In a delta robot, paired rods are held on their ball joints by extension springs, and each spring end hooks over one of these pins. The pin spans two flat steel links whose inner faces are 26 mm apart; an M3 screw through each link holds it. The spring's open hook is of 2.5 mm wire with a 5.5 mm inside width, and must stay midway between the links while they swing. It pulls 140 N in service and 260 N while a joint is being lifted apart by hand. 2,400 a year, in dry indoor air.

This is lathe work: stainless 303 bright bar, which cuts freely and needs no coating where the hook rubs.

The pin is 6 mm in diameter and 26 mm long, so its ends space the links. A groove in the middle, 3 mm wide and 4.5 mm in diameter, lets the hook drop in and keeps it centred.

That groove is the weakest section. With 260 N at mid-span and the ends taken as free, the moment is 260 × 26 / 4 = 1.7 N m and the stress 189 MPa. This comes only while fitting; in service it is about 100 MPa.

Both ends are tapped M3, 6.5 mm deep. The drill points stop about 3 mm short of the groove, so the neck stays solid.

The model, in build123d:

```python
"""Spring pin."""

import math
from build123d import *

PITCH = {3: 0.5, 4: 0.7, 5: 0.8, 6: 1, 8: 1.25, 10: 1.5, 16: 2}
LINK_GAP = 26
SPRING_PIN_D, SPRING_GROOVE, SPRING_PIN_THREAD = 6, (4.5, 3), 6.5


def turned(*profile):
    """The solid of revolution about z of (radius, z) points."""
    with BuildPart() as p:
        with BuildSketch(Plane.XZ):
            Polygon(*profile, align=None)
        revolve(axis=Axis.Z)
    return p.part


def core_d(m):
    return round(m - PITCH[m] + 0.01, 1)


def tap_drill_depth(m, depth):
    return depth + 3 * PITCH[m]


def tapped(places, m, depth, z=0, up=False):
    """The room of blind tapped holes: the thread, the core hole three pitches deeper, and the drill's point."""
    r, deep = core_d(m) / 2, tap_drill_depth(m, depth)
    hole = turned((0, 0), (m / 2, 0), (m / 2, -depth), (r, -depth), (r, -deep), (0, -deep - r * math.tan(math.radians(20))))
    return [Pos(x, y, z) * Rot(180 * up, 0, 0) * hole for x, y in places]


def cut(*rooms, at=Location()):
    add([at * r for group in rooms for r in (group if isinstance(group, list) else [group])], mode=Mode.SUBTRACT)


r, end, (groove, wide) = SPRING_PIN_D / 2, LINK_GAP / 2, SPRING_GROOVE
with BuildPart() as p:
    add(turned((0, -end), (r - 0.3, -end), (r, 0.3 - end), (r, -wide / 2), (groove / 2, -wide / 2), (groove / 2, wide / 2), (r, wide / 2), (r, end - 0.3), (r - 0.3, end), (0, end)))
    cut(tapped([(0, 0)], 3, SPRING_PIN_THREAD, end), tapped([(0, 0)], 3, SPRING_PIN_THREAD, -end, up=True))

result = p.part
```
